Please design the rear half of the head shell for an indoor reception robot, 1,000 a year. Datum: the middle of the nod axis, y to the rear, z up.

The front half meets it at y = 0. There the outline is 186 mm wide at z = 60 and its top is at z = 160; at the ears, z = 57, it swells to 203 mm. A tongue on the front half reaches 2.8 mm past the seam, its outer face about 1.4 mm under the skin. Two brackets inside offer M3 nuts on faces at y = 42: x = ±53, z = 22 and 82, open to the rear.

Below, the head moves round a ball-shaped collar of 70 mm radius about the datum, nodding 17 degrees each way. No finger may get in between. Visitors may push the head with 50 N. The shell must come off from behind for service.

A closed, doubly curved cover with screw seats, 1,000 times a year, is a job for injection moulding, in ABS with a 2.5 mm wall. It draws straight to the rear, so the four screw seats point that way as well.

Each seat is a post that runs from the skin to the bracket's face at y = 42. The M3 head sinks into a 7.4 mm pocket and bears on a 2.5 mm floor. The hole is 3.8 mm, to take up scatter between moulding and brackets. A push on the back goes through these posts into the brackets.

Along the seam the inside is cut away 3 mm deep. The outer lip that remains is about 1.15 mm thick and covers the front half's tongue, so no light shows through.

The neck opening is an oval cone with its tip at the datum, 55 degrees from plumb at the rear and 60 at the sides. As the collar is a ball about the same point, nodding doesn't open the gap.

The part in CadQuery (millimetres):

```python
"""Rear head. Here z counts from the floor: the datum, the middle of the nod axis, is at z = 1340."""

from math import copysign, cos, dist, hypot, pi, radians, sin, tan
import cadquery as cq

THIN = 2.5
SEAM = 0.2  # each shell stops this far short of its parting
LAP, LAP_PLAY = 3, 0.2  # a tongue of half the wall reaches behind each seam
SHELL_HOLE = {3: 3.8, 4: 5.2}  # the laps line the shells up; these take up the scatter of mouldings and brackets
HEAD_Z, HEAD = 1400, (93, 117, 100, 112, 102)  # half width, down, up, front, back
EAR_Z, EARS = 1397, (101.5, 84, 86, 68, 72)
NECK_PORT = (60, 51, 55)  # degrees from plumb at the nod axis, to the side, front and back: 1.5 to 4.5 clear of the collar
CHEEK_Y = 42
HEAD_REAR_FIX = [(x, CHEEK_Y, z) for x in (-53, 53) for z in (1362, 1422)]
NOD_Z = 1340
Y = cq.Vector(0, 1, 0)
UPRIGHT = cq.Plane((0, 0, 0), xDir=(0, 0, 1), normal=(0, 1, 0))


def peg(point, way, d, length, draft=0):
    """A round feature that starts at point with diameter d and widens by its draft."""
    if draft:
        return cq.Solid.makeCone(d / 2, d / 2 + length * tan(radians(draft)), length, point, way)
    return cq.Solid.makeCylinder(d / 2, length, point, way)


def spread(fine, steps, count):
    """Points that divide a fine polyline, with steps of these lengths, into count equal runs."""
    run = [0]
    for step in steps:
        run.append(run[-1] + step)
    points = []
    i = 0
    for k in range(count + 1):
        s = run[-1] * k / count
        while i < len(steps) - 1 and run[i + 1] <= s:
            i += 1
        share = (s - run[i]) / (run[i + 1] - run[i])
        points.append(tuple(a + (b - a) * share for a, b in zip(fine[i], fine[i + 1])))
    return points


def section(x, half, below, above, powers):
    """An oval across X. Power 2 is an ellipse, 3 is full."""
    edges = []
    for high, power in zip((above, -below), powers):
        turns = [k * pi / 200 for k in range(201)]
        rise = [sin(t) ** (2 / power) if 0 < k < 200 else 0 for k, t in enumerate(turns)]
        fine = [(half * copysign(abs(cos(t)) ** (2 / power), cos(t)), high * r) for t, r in zip(turns, rise)]
        steps = [dist(a, b) for a, b in zip(fine, fine[1:])]
        points = [cq.Vector(x, y, z) for y, z in spread(fine, steps, 12)]
        ways = [cq.Vector(0, 0, copysign(sum(steps) / 12, way * high)) for way in (1, -1)]
        edges.append(cq.Edge.makeSpline(points, tangents=ways, parameters=list(range(13)), scale=False))
    return cq.Wire.assembleEdges(edges)


def ovoid(z, sizes, wall, powers, full, count=30):
    """A smooth loft from front to back, closed by a dome at each end, lying wall under the skin."""
    half, down, up, front, back = sizes
    shares = [0.05 + 0.95 * sin(k * pi / 400) for k in range(200)]

    def closing(depth):
        return [((depth - wall) * (1 - f**full) ** (1 / full), f) for f in shares]

    fine = [(-d, f) for d, f in closing(front)]
    fine += [(0, 1)]
    fine += [(d, f) for d, f in reversed(closing(back))]
    steps = [hypot(b[0] - a[0], half * (b[1] - a[1])) for a, b in zip(fine, fine[1:])]
    at = cq.Location(cq.Plane((0, 0, z), xDir=(0, 1, 0), normal=(0, 0, 1)))
    sections = [
        section(x, f * (half - wall), f * (down - wall), f * (up - wall), powers).moved(at)
        for x, f in spread(fine, steps, count - 1)
    ]
    return cq.Solid.makeLoft(sections)


def head_skin(wall=0):
    return ovoid(HEAD_Z, HEAD, wall, (2.8, 2.6), 2.5)


def ear_skin(wall=0):
    return ovoid(EAR_Z, EARS, wall, (3, 2.5), 2.4)


def skull(wall=0):
    return cq.Workplane(obj=head_skin(wall)).union(ear_skin(wall))


def neck_port():
    """An oval cone from the middle of the nod axis: the head's rim follows the collar's ball as it nods."""
    side, front, back = (tan(radians(angle)) for angle in NECK_PORT)
    at = cq.Location(UPRIGHT)
    return cq.Solid.makeLoft(
        [section(NOD_Z - d, d * side, d * front, d * back, (2, 2)).moved(at) for d in (70, 25)], True
    )


def slab(start, end):
    """All of the head between two upright planes across Y."""
    return cq.Workplane("XZ", origin=(0, start, HEAD_Z)).rect(400, 400).extrude(start - end)


# the half shell behind the parting
shell = skull().cut(skull(THIN)).intersect(slab(SEAM, 150)).cut(neck_port())

# room for the front shell's tongue along the upright seam
shell = shell.cut(skull((THIN - LAP_PLAY) / 2).intersect(slab(-10, LAP + SEAM)))

# screw wells, open to the outside
screw = 3
well_skin = head_skin(THIN / 2)
points = [cq.Vector(*p) for p in HEAD_REAR_FIX]
for p in points:
    shell = shell.union(cq.Workplane(obj=peg(p, Y, 2 * screw + 5, 75, 1)).intersect(well_skin))
for p in points:
    # the pocket in which the screw head sinks, then the hole in its floor
    shell = shell.cut(peg(p + Y * THIN, Y, 2 * screw + 1.4, 80, 1))
    shell = shell.cut(peg(p - Y, Y, SHELL_HOLE[screw], THIN + 2))

result = shell
```
